This is the moving trailing edge of a small drone's right wing, 10,000 a year, hinged by adhesive tape stuck 6 to 7 mm onto its top and its front face. Measured from the hinge line's inner end on the wing's top surface, the wing's opening is 294 mm long, from 1 mm inboard; its ends run outboard going aft, at 11° inner and 21.5° outer, and meet the wing's trailing edge about 76 and 43 mm behind the hinge, where the wing is 15 and 8.5 mm deep at the hinge and its front wall slopes forward 14° below it. The elevon turns 23° up and 17° down outdoors at up to 20 m/s, with 75 N mm at the hinge, and is driven by a horn 60 mm from the inner end, whose foot (10 × 20 mm, from 9 to 29 mm behind the hinge) and 2 mm thick, 4 mm high, 10 mm long tongue are glued in from below and carry 16 N if the servo stalls.

Low mass matters most, so the elevon is steam-moulded bead foam, about 0.1 L or 15 g at 150 g/L.

- **Section.** The front edge is as deep as the wing, 15 mm falling to 8.5. The underside then rises to a knee at half chord, 4.5 mm deep at the inner end. Against a straight underside this cuts the inner section from about 710 to 520 mm².
- **Trailing edge.** It lies 80 mm behind the hinge at the inner end and 46 mm at the outer, 3 to 4 mm aft of the wing's. It stays 3.1 mm thick so that the beads fill it.
- **Front face.** It slopes back 19°. With the wing's 14° the groove opens 33°, which clears 17° of down travel and leaves room for the tape.
- **Ends.** Each stands 1 mm inside the hinge length, so there is 2 mm of air to the wing, and the faces lean 2° for draft.
- **Horn.** A recess 0.8 mm deep locates the foot. A slot 4.2 mm deep, 3.4 mm wide at its mouth and 2 mm at its end, takes the tongue with glue round its root, and leaves about 3.7 mm of foam above.

CAD program (FreeCAD, mm):

```python
"""Right elevon."""

import math
import FreeCAD as App
import Part
from FreeCAD import Vector

HINGE_IN, HINGE_OUT = Vector(246, 380, 49.5), Vector(517, 487, 65.5)
ELEVON_CHORDS, ELEVON_DEPTHS, ELEVON_SKEWS = (80, 46), (15, 8.5), (11, 21.5)  # inner and outer end
ELEVON_EDGE, ELEVON_GAP, HINGE_GAP = 3.1, 1, 0.6
ELEVON_FLAT, ELEVON_KNEE = 0.5, 4.5  # the hollow underside's knee: share of the chord, and depth at the inner end
ELEVON_BEVEL = 19
LINK_X = 60
HORN_T = 2
HORN_W = 10
HORN_FOOT = (9, 29)
HORN_TONGUE = 4
HORN_SINK = 0.8


def tan(degrees):
    return math.tan(math.radians(degrees))


HINGE_LENGTH = (HINGE_OUT - HINGE_IN).Length


def prism(x, y, width, length, z0, z1, taper):
    """A drafted prism with that outline at z0, which narrows toward z1."""
    inset = 2 * abs(z1 - z0) * tan(taper)
    return Part.makeLoft([oblong(x, y, width, length, z0), oblong(x, y, width - inset, length - inset, z1)], True, True)


def oblong(x, y, width, length, z):
    corners = [(-1, -1), (1, -1), (1, 1), (-1, 1), (-1, -1)]
    return Part.makePolygon([Vector(x + i * width / 2, y + j * length / 2, z) for i, j in corners])


def horn_seat_z(y):
    """The elevon's underside at the horn."""
    chord, depth = (a + (b - a) * LINK_X / HINGE_LENGTH for a, b in (ELEVON_CHORDS, ELEVON_DEPTHS))
    front = HINGE_GAP + depth * tan(ELEVON_BEVEL)
    return -depth + (depth - ELEVON_KNEE) * (y - front) / (chord * ELEVON_FLAT - front)


def horn_seat():
    """The plane of the horn's foot, at the middle of the foot."""
    front, back = HORN_FOOT
    slope = math.degrees(math.atan2(horn_seat_z(back) - horn_seat_z(front), back - front))
    middle = (front + back) / 2
    return App.Placement(Vector(LINK_X, middle, horn_seat_z(middle) + HORN_SINK), App.Rotation(Vector(1, 0, 0), slope))


def make_left_elevon():
    def section(x, way, chord, depth, skew):
        profile = [(HINGE_GAP, 0), (HINGE_GAP + depth * tan(ELEVON_BEVEL), -depth), (chord * ELEVON_FLAT, -ELEVON_KNEE * (depth / ELEVON_DEPTHS[0]) ** 0.5),
                   (chord - 0.2, -ELEVON_EDGE), (chord, 0)]
        points = [Vector(x + y * tan(skew) + way * (ELEVON_GAP - z * tan(2)), y, z) for y, z in profile]
        return Part.makePolygon(points + points[:1])
    foot = HORN_FOOT[1] - HORN_FOOT[0]
    elevon = Part.makeLoft([section(*end) for end in zip((0, HINGE_LENGTH), (1, -1), ELEVON_CHORDS, ELEVON_DEPTHS, ELEVON_SKEWS)], True, True)
    seat = horn_seat().toMatrix()
    elevon = elevon.cut(prism(0, 0, HORN_W + 1.2, foot + 1.2, -3, 0, 8).transformed(seat))
    elevon = elevon.cut(prism(0, -2, HORN_T + 1.6, foot - 6.4, -0.5, HORN_TONGUE + 0.2, 10).transformed(seat))
    return elevon


result = make_left_elevon().mirror(Vector(0, 0, 0), Vector(1, 0, 0))
Part.show(result)
```
